On command, a small servo pulls a pin out of a hook and a hot dog drops from the drone. Your part holds servo, pin and hook in line; two a year.

Datum: pin axis at the hook's mid-plane. y runs along the pin, x away from the load, z up.

- The pin is 2 mm in diameter. Shut, its tip is at y = −6.5; it draws back 11.3 mm toward +y. Its thicker head starts at y = 15.5 when shut.
- The hook is 4.2 mm thick along y. It is pushed up from below by hand, unseen, with about 6 N.
- The servo's shaft points to −x at y = 42.7, z = 5.7. Its lugs seat at x = 12. The case is 22.8 × 12.2 mm and lies from y = 36.6 to 59.4, with screws 27.8 mm apart along y. Its lead, three 1 mm cores, leaves the end at y = 36.6, x = 24.9.
- The mounting face is at x = 10, with M3 threads at y = 4 and 56, z = 27.5.
- The load's side is at x = −8.

The hook pulls down with 14 N in a hard landing. Rain gets in.

The pin must slide freely while the hook pulls on it, so the bracket carries that load close to the hook. Two cheeks stand 5 mm apart round the 4.2 mm hook. Over that gap 14 N bends the 2 mm pin to only about 22 MPa.

The rear cheek is 12 mm long. With the pin drawn, its tip is 2.7 mm clear of the hook and still has 9.7 mm of guide, so it finds the front cheek again.

Below the pin the cheeks open into a funnel 15 mm wide, closed at the back, because the hook is pushed home by feel.

A 7.2 mm plate holds the servo in a window 23.3 mm wide and open at the bottom, and two pads bring it to the mounting face. In a closed window the servo couldn't be fitted: its lead would have to go through beside the case, and the 1 mm cores would find only 0.5 mm of room. So the servo slides in from below with its lead behind the plate, and its two screws keep it there.

It is printed in solid PETG, lying on its back with the cheeks up. Printed holes wander, so the 2.3 mm bores are drilled through both cheeks in one pass.

The part in FreeCAD (millimetres):

```python
"""Release bracket. The origin isn't the brief's datum: here the pin's axis lies at x = 36, z = -86; y is the same."""

import math
import FreeCAD as App
import Part
from FreeCAD import Vector

M3_CLEAR = 3.4
HANGER_X = 46
PIN_X = 36
PIN_Z = -86
PIN_TIP = -6.5
PIN_L = 22
PIN_HEAD_L = 7
CRANK = 8
CRANK_SWING = 90
LINK_L = 18
CHEEKS, CHEEK_R = [(-7.5, -2.5), (2.5, 14.5)], 4
FUNNEL_HALF, FUNNEL_Z, FUNNEL_LIP, FUNNEL_BACK = -CHEEKS[0][0], -100, 2.5, 43.5  # leads the hook between the cheeks
BRACKET_X, BRACKET_T, PIN_BORE = 48, 7.2, 2.3
BRACKET_SCREWS = [(4, -58.5), (56, -58.5)]
PIVOT_Y = PIN_TIP + PIN_L + PIN_HEAD_L / 2
CRANK_LEG = CRANK * math.sin(math.radians(CRANK_SWING / 2))
SERVO_Y, SERVO_Z = PIVOT_Y + LINK_L + CRANK_LEG, PIN_Z + CRANK_LEG
SERVO_L = 22.8
SERVO_W = 12.2
SERVO_AXIS = 6.1
SERVO_EARS = 32.3
SERVO_HOLES = 27.8
SERVO_MID = SERVO_AXIS - SERVO_L / 2
SERVO_SCREWS = [(SERVO_MID + s * SERVO_HOLES / 2, 0) for s in (-1, 1)]
X, Y = Vector(1, 0, 0), Vector(0, 1, 0)


def rounded_plate(y, z, width, height, radius):
    """A plate of the bracket's thickness with its low corner at y, z and its four corners rounded."""
    box = Part.makeBox(BRACKET_T, width, height, Vector(BRACKET_X, y, z))
    return box.makeFillet(radius, [e for e in box.Edges if e.BoundBox.XLength > BRACKET_T / 2])


def prism(points, direction):
    return Part.Face(Part.makePolygon(points + points[:1])).extrude(direction)


y0, y1, top = CHEEKS[0][0], SERVO_Y + SERVO_EARS - 7, BRACKET_SCREWS[0][1] + 6
bracket = rounded_plate(y0, PIN_Z - 5, y1 - y0, top - PIN_Z + 5, 1)

# window for a micro servo, open below: it slides in with its lead behind the plate
window_l = SERVO_L + 0.5
window_top = SERVO_Z + (SERVO_W + 0.5) / 2
window = Part.makeBox(BRACKET_T + 2, window_l, 2 * SERVO_W,
                      Vector(BRACKET_X - 1, SERVO_Y - SERVO_MID - window_l / 2, window_top - 2 * SERVO_W))
bracket = bracket.cut(window)
bracket = bracket.cut(rounded_plate(PIVOT_Y - 6 - 26 / 2, SERVO_Z + 7 - 12 / 2, 26, 12, 3))

added = [Part.makeBox(BRACKET_X - HANGER_X, 11, 11, Vector(HANGER_X, y - 11 / 2, z - 11 / 2)) for y, z in BRACKET_SCREWS]

# the cheeks open downward into a funnel
for inner, outer in (CHEEKS[0][::-1], CHEEKS[1]):
    mouth, lip = math.copysign(FUNNEL_HALF, inner), math.copysign(FUNNEL_HALF + FUNNEL_LIP, inner)
    corners = [(inner, PIN_Z + CHEEK_R), (inner, PIN_Z - CHEEK_R), (mouth, FUNNEL_Z), (lip, FUNNEL_Z), (outer, PIN_Z - CHEEK_R), (outer, PIN_Z + CHEEK_R)]
    added.append(prism([Vector(PIN_X - CHEEK_R, y, z) for y, z in corners],
                       X * (BRACKET_X + BRACKET_T - PIN_X + CHEEK_R)))

# the funnel's back
corners = [(BRACKET_X, FUNNEL_Z), (BRACKET_X + BRACKET_T, FUNNEL_Z), (BRACKET_X + BRACKET_T, PIN_Z + CHEEK_R), (FUNNEL_BACK, PIN_Z + CHEEK_R), (FUNNEL_BACK, PIN_Z)]
added.append(prism([Vector(x, -FUNNEL_HALF, z) for x, z in corners], Y * (2 * FUNNEL_HALF)))

bracket = bracket.multiFuse(added).removeSplitter()

holes = [Part.makeCylinder(M3_CLEAR / 2, 20, Vector(HANGER_X - 10, y, z), X) for y, z in BRACKET_SCREWS]
holes.append(Part.makeCylinder(PIN_BORE / 2, 2 * CHEEKS[1][1] + 2, Vector(PIN_X, -CHEEKS[1][1] - 1, PIN_Z), Y))
for along, up in SERVO_SCREWS:
    holes.append(Part.makeCylinder(0.9, BRACKET_T + 2, Vector(BRACKET_X - 1, SERVO_Y - along, SERVO_Z + up), X))
for hole in holes:
    bracket = bracket.cut(hole)

result = bracket.removeSplitter()
Part.show(result)
```
